- Closes the rear of a 42 mm stepper motor, carries the rotor's rear bearing and covers the coil heads and socket. Datum: stator end face, outward positive; socket toward +X.
- Stator: 42.2 mm square, bore 26 H6; the rotor begins 1.4 mm inside.
- Bearing: 12 x 24 x 6, outer face at 5.6; outward thrust 360 N. Only its outer ring (bore 16.3) may touch.
- Coil insulator: octagonal ring, 28.5 to 38.2 across flats, 4.2 high; corner posts reach 6.0 at radius 18.9. A 0.2 mm film covers them.
- Board: X 14.6 to 26.6, 19 wide, back face at 5.0; needs backing so that a plug pushed in toward the centre can't tilt it. Its socket opens at X 26.0.
- Four M3 screws on a 31 mm square; heads 5.5 x 3 bear at 5.0.
- A 6.35 mm screw slides out through the centre.
- Depth 10 mm at most; case up to 90 °C.
- 10,000 a year.

The cap must be accurate where it holds the bearing and hollow everywhere else, so it is die-cast in A380 and only the working faces are machined.

- A 25.99 mm h6 spigot, 1 mm long, centres it in the stator. The 24 mm H6 bearing seat is concentric with it.
- The seat's shoulder at 5.6 mm runs in to 20.5 mm diameter: inside the ring's 0.3 mm edge chamfer, 360 N over 100 mm² is 3.6 MPa. A 0.6 mm relief keeps the inner ring free.
- The pocket is 6.7 mm deep, which clears posts and film and leaves a 1.8 mm wall in the 8.5 mm depth.
- Two ledges and a rib stand 0.2 mm behind the board and keep it from tilting when the plug goes in.
- The screw heads sink into 6 mm counterbores, 3.5 deep. These would break into the pocket, so a 0.6 mm boss wall closes each one.
- An 8 mm hole passes the screw.
- Draft is 1° outside and 2° in the pocket.

The part in FreeCAD (millimetres):

```python
"""Rear cap."""

from math import acos, cos, degrees, radians, sin, tan

import FreeCAD as App
import Part
from FreeCAD import Vector

FRAME = 42.2
HOLE_SQUARE = 31  # NEMA 17 face
TIE_SINK_D, TIE_SINK, TIE_CLEAR_D, TIE_BOSS_WALL = 6, 3.5, 3.2, 0.6
LEAD_IN = 0.3
SHEET, STATOR_SHEETS = 0.5, 62
STACK = STATOR_SHEETS * SHEET  # the stator's length; it cancels out of REAR_SEAT
BORE_D = 26
POLES = 8
POLE_ANGLE = 360 / POLES
CAP, CAP_CORNER_D, CAP_EDGE_R, CAP_DRAFT = 8.5, 53.8, 1.5, 1
POCKET, POCKET_CORNER_R, POCKET_DRAFT, CAST_R = 19.5, 1, 2, 0.8
REAR_POCKET = 6.7  # depth
HUB_D, SPIGOT_D, SPIGOT = 27.6, BORE_D - 0.01, 1
SPIGOT_RELIEF = 0.25  # the hub's shoulder lies so far behind the face on the stack
REAR_EDGE = 0.4
RELIEF_D, RELIEF_DEPTH, TAIL_HOLE_D = 20.5, 0.6, 8
HOOD_REACH, HOOD_W, HOOD_CHANNEL_W = 26.8, 23.6, 20.2
LEDGE_SPAN, LEDGE_PLAY, LEDGE_R = 14, 0.2, 0.5  # two ledges behind the board
KEEPER_REACH, KEEPER_W = 16, 4  # a rib behind its inner edge
RIM_HEIGHT = 4.2
BOARD_T = 0.8
BEARING_D = 24
BEARING_W = 6
FLANGE_T = 1
SPIGOT_GAP = 0.4
PACK_FROM = BEARING_W + FLANGE_T
STACK_REAR = -CAP - STACK
PACK_REAR = STACK_REAR + SPIGOT + SPIGOT_GAP
SHAFT_REAR = PACK_REAR - PACK_FROM
REAR_SEAT = STACK_REAR - SHAFT_REAR
TIE_HOLES = [(sx * HOLE_SQUARE / 2, sy * HOLE_SQUARE / 2) for sx, sy in ((1, 1), (-1, 1), (-1, -1), (1, -1))]


def half_section(*points):
    """A face through (radius, z) points, to be revolved about Z."""
    corners = [Vector(r, 0, z) for r, z in points]
    return Part.Face(Part.makePolygon(corners + corners[:1]))


def revolve(face):
    """A full turn about Z."""
    return face.revolve(Vector(0, 0, 0), Vector(0, 0, 1), 360)


def outline(arcs, z, inset):
    """A closed wire of arcs (x, y, radius, from angle, to angle) with lines between them, set in all round."""
    points = []
    for x, y, r, a, b in arcs:
        r = abs(r - inset)
        points.append([Vector(x + r * cos(radians(t)), y + r * sin(radians(t)), z) for t in (a, (a + b) / 2, b)])
    edges = []
    for i, (first, middle, last) in enumerate(points):
        edges.append(Part.Arc(first, middle, last).toShape())
        following = points[(i + 1) % len(points)][0]
        if last.distanceToPoint(following) > 1e-6:
            edges.append(Part.LineSegment(last, following).toShape())
    return Part.Wire(edges)


def frame_outline(corner_d, edge_r):
    """The arcs of the square frame with its corners cut back to a circle."""
    reach = corner_d / 2 - edge_r
    turn = degrees(acos((FRAME / 2 - edge_r) / reach))
    arcs = []
    for side in (0, 90, 180, 270):
        a, b = side + turn, side + 90 - turn
        arcs += [(reach * cos(radians(a)), reach * sin(radians(a)), edge_r, side, a),
                 (0, 0, corner_d / 2, a, b),
                 (reach * cos(radians(b)), reach * sin(radians(b)), edge_r, b, side + 90)]
    return arcs


def octagon(flat, z):
    """An octagon with a flat behind each pole, that far from the centre line."""
    r = flat / cos(radians(POLE_ANGLE / 2))
    angles = [radians((i + 0.5) * POLE_ANGLE) for i in range(POLES)]
    corners = [Vector(r * cos(a), r * sin(a), z) for a in angles]
    return Part.makePolygon(corners + corners[:1])


def cap_block():
    """The outside of an end cap, from the face on the stack outward."""
    x, y = HOOD_REACH - CAST_R, HOOD_W / 2 - CAST_R
    arcs = [(x, y, CAST_R, 0, 90), (FRAME / 2, HOOD_W / 2, 0, 270, 180)]
    arcs += frame_outline(CAP_CORNER_D, CAP_EDGE_R)
    arcs += [(FRAME / 2, -HOOD_W / 2, 0, 180, 90), (x, -y, CAST_R, 270, 360)]
    lean = tan(radians(CAP_DRAFT))
    edge = CAP - REAR_EDGE * cos(radians(CAP_DRAFT))
    # The hood's inside corners start sharp and round out with the draft; a micron gives them an arc to start from
    return Part.makeLoft([outline(arcs, 0, 0.001), outline(arcs, edge, edge * lean),
                          outline(arcs, CAP, CAP * lean + REAR_EDGE)], True, True)


def cap_pocket():
    """The room for the coil heads round the bearing hub, and for the board under the hood."""
    floor, ledge = REAR_POCKET, RIM_HEIGHT + BOARD_T + LEDGE_PLAY
    lean = tan(radians(POCKET_DRAFT))
    pocket = Part.makeLoft([octagon(POCKET, 0), octagon(POCKET - floor * lean, floor)], True, True)
    pocket = pocket.makeFillet(POCKET_CORNER_R, [e for e in pocket.Edges if abs(e.CenterOfMass.z - floor / 2) < 1])
    pocket = pocket.makeFillet(CAST_R, [e for e in pocket.Edges if e.CenterOfMass.z > floor - 0.01])

    # The board lies on the insulator's rim; the ledges back it outside the rim, the keeper inside
    side = [(HOOD_CHANNEL_W / 2, 0), (HOOD_CHANNEL_W / 2 - ledge * lean, ledge), (LEDGE_SPAN / 2, ledge),
            (LEDGE_SPAN / 2 - LEAD_IN, floor)]
    corners = [Vector(0, y, z) for y, z in side + [(-y, z) for y, z in reversed(side)]]
    length = HOOD_REACH + CAST_R
    channel = Part.Face(Part.makePolygon(corners + corners[:1])).extrude(Vector(length, 0, 0))
    channel = channel.makeFillet(LEDGE_R, [
        e for e in channel.Edges
        if abs(e.CenterOfMass.x - length / 2) < 0.01 and abs(e.Length - length) < 0.01
        and e.CenterOfMass.z > 1 and abs(abs(e.CenterOfMass.y) - LEDGE_SPAN / 2) > 0.1])
    pocket = pocket.fuse(channel).removeSplitter()

    x, y = KEEPER_REACH - CAST_R, KEEPER_W / 2 - CAST_R
    arcs = [(x, y, CAST_R, 0, 90), (CAST_R, y, CAST_R, 90, 180),
            (CAST_R, -y, CAST_R, 180, 270), (x, -y, CAST_R, 270, 360)]
    keeper = Part.makeLoft([outline(arcs, ledge, 0), outline(arcs, CAP, -(CAP - ledge) * lean)], True, True)
    pocket = pocket.cut(keeper)

    # A boss closes each tie screw's counterbore toward the coils; the head bears on the solid corner
    boss, height = TIE_SINK_D / 2 + TIE_BOSS_WALL, TIE_SINK + TIE_BOSS_WALL
    for x, y in TIE_HOLES:
        pocket = pocket.cut(Part.makeCone(boss, boss + height * lean, height, Vector(x, y, CAP - height)))

    root = HUB_D / 2 + floor * lean
    hub = revolve(half_section((0, 0), (HUB_D / 2, 0), (root, floor), (POCKET, floor), (POCKET, CAP), (0, CAP)))
    hub = hub.makeFillet(CAST_R, [e for e in hub.Edges if len(e.Vertexes) == 1
                                  and e.Vertexes[0].Point.distanceToPoint(Vector(root, 0, floor)) < 0.01])
    return pocket.cut(hub).removeSplitter()


def spigot_section():
    """The step that centres a cap in the stator's bore."""
    r = SPIGOT_D / 2
    return half_section((0, -SPIGOT), (r - LEAD_IN, -SPIGOT), (r, LEAD_IN - SPIGOT), (r, 0), (0, 0))


def spigot_relief_section():
    """Sets the hub's shoulder back, so that the spigot's round root clears the stator's teeth and the cap seats on its rim."""
    r, past = SPIGOT_D / 2, HUB_D / 2 + LEAD_IN
    return half_section((r, 0), (past, 0), (past, SPIGOT_RELIEF), (r, SPIGOT_RELIEF))


seat, relief, tail, floor = BEARING_D / 2, RELIEF_D / 2, TAIL_HOLE_D / 2, REAR_SEAT + RELIEF_DEPTH
cap = cap_block().cut(cap_pocket())
cap = cap.fuse(revolve(spigot_section())).removeSplitter()
cap = cap.cut(revolve(spigot_relief_section()))
# Seat of the 6901 bearing, a relief behind its inner ring, and the way out for the screw's tail
cap = cap.cut(revolve(half_section((0, -SPIGOT), (seat + LEAD_IN, -SPIGOT), (seat, LEAD_IN - SPIGOT), (seat, REAR_SEAT),
                                   (relief, REAR_SEAT), (relief, floor), (tail, floor), (tail, CAP), (0, CAP))))
tie_hole = revolve(half_section((0, 0), (TIE_CLEAR_D / 2, 0), (TIE_CLEAR_D / 2, CAP - TIE_SINK),
                                (TIE_SINK_D / 2, CAP - TIE_SINK), (TIE_SINK_D / 2, CAP - LEAD_IN),
                                (TIE_SINK_D / 2 + LEAD_IN, CAP), (0, CAP)))
for x, y in TIE_HOLES:
    cap = cap.cut(tie_hole.translated(Vector(x, y, 0)))

result = cap
Part.show(result)
```
